Each traction battery of a cart hangs in a cradle between two rails, and this is the cradle's side wall. From the cradle's mid-line and the floor, the rail lies 253 to 303 mm out with its top at 626 mm. Two pegs of 12 mm stand 12 mm out of it, 278 mm out and 520 apart, evenly about the cradle's middle. The plate that the rail hangs from stands against its outer side, 303 mm out, and rises past its top. The battery's tray is 484 wide. The cradle's floor plate has its underside at 90 mm, and its end plates, 500 wide, stand 631 mm apart; all join the wall for good. Loaded, the cradle weighs 380 kg. A pallet truck raises it 20 mm off the pegs and carries it out along the rails. Forty walls are needed a year.

The wall must hang the cradle on the rail and find the pegs again when a truck lowers it, not very exactly. A 4 mm sheet of S235 with one bend does this: 631 long, upright from 90 mm, with a lip turned outward over the rail.

The lip reaches 48 mm from the wall, nearly across the rail. Each wall takes half of 380 kg, 1,860 N at 28 mm, and over the full length that bends the lip with 31 MPa, so there is room for bumps.

The wall's outer face is 250 mm from the mid-line, 3 mm clear of the rail, and the tray has 4 mm inside. The lip's holes are 20 mm for 12 mm pegs, which gives the truck driver 4 mm each way along the rail; across it the wall leaves only 3 mm. The bend has an inside radius of 4 mm, so a sharp rail edge would hold the lip up, by 0.1 mm when it is 3 mm from the wall and by up to 4 mm when the wall comes down against it. The rail's designer is therefore asked to round the rail's inner top edge by 4 mm, along its full length; 1 mm would clear the bend only while the wall keeps its 3 mm. The lip's outer corners are cut off by 25 mm to lead it in, and cut edges are broken.

The model, in CadQuery:

```python
"""Cradle side.

z = 0 is the floor. y = 0 is the wall's outer face, 250 mm from the cradle's mid-line, and +y points outward.
"""

import cadquery as cq

PLATE_T = 8
GIRDER_X = 250
GIRDER_W = 150
GIRDER_OUT = GIRDER_X + GIRDER_W / 2
EDGE_BREAK = 0.4  # on cut edges that a hand meets, where the piece is too large to tumble
RAIL_Y = 278
RAIL_H = 80
RAIL_Z = 586
RAIL_END = 984
RAIL_L = RAIL_END - GIRDER_OUT
RAIL_TOP = RAIL_Z + RAIL_H / 2
CRADLE_W, CRADLE_LOW, CRADLE_T, CRADLE_LIP = 500, 90, 4, 48  # a lowered pallet truck is 85 high
LIP_LEAD = 25
LIP_HOLE = 20
PEG_PITCH = 520
CRADLE_SHORT = 12  # the cradle ends this far short of the rails' welded inner ends
CRADLE_L = RAIL_L - CRADLE_SHORT - 2 * PLATE_T


def cradle_side_blank():
    r = CRADLE_T  # inside radius of the bend
    side = (
        cq.Workplane("YZ")
        .moveTo(-CRADLE_T, CRADLE_LOW)
        .lineTo(0, CRADLE_LOW)
        .lineTo(0, RAIL_TOP - r)
        .tangentArcPoint((r, RAIL_TOP), relative=False)
        .lineTo(CRADLE_LIP, RAIL_TOP)
        .lineTo(CRADLE_LIP, RAIL_TOP + CRADLE_T)
        .lineTo(r, RAIL_TOP + CRADLE_T)
        .tangentArcPoint((-CRADLE_T, RAIL_TOP - r), relative=False)
        .close()
        .extrude(CRADLE_L / 2, both=True)
        .edges("|Z and >Y")
        .chamfer(LIP_LEAD)
    )
    holes = (
        cq.Workplane("XY", origin=(0, RAIL_Y - CRADLE_W / 2, RAIL_TOP))
        .pushPoints([(-PEG_PITCH / 2, 0), (PEG_PITCH / 2, 0)])
        .circle(LIP_HOLE / 2)
        .extrude(CRADLE_T)
    )
    return side.cut(holes)


# The outline on both sides of the sheet; round holes, bend lines and edges across the thickness are left out.
result = (
    cradle_side_blank()
    .edges("(not |X) or <Z or >Y")
    .filter(lambda e: not e.IsClosed() and e.Length() > CRADLE_T + 0.1)
    .chamfer(EDGE_BREAK)
)
```
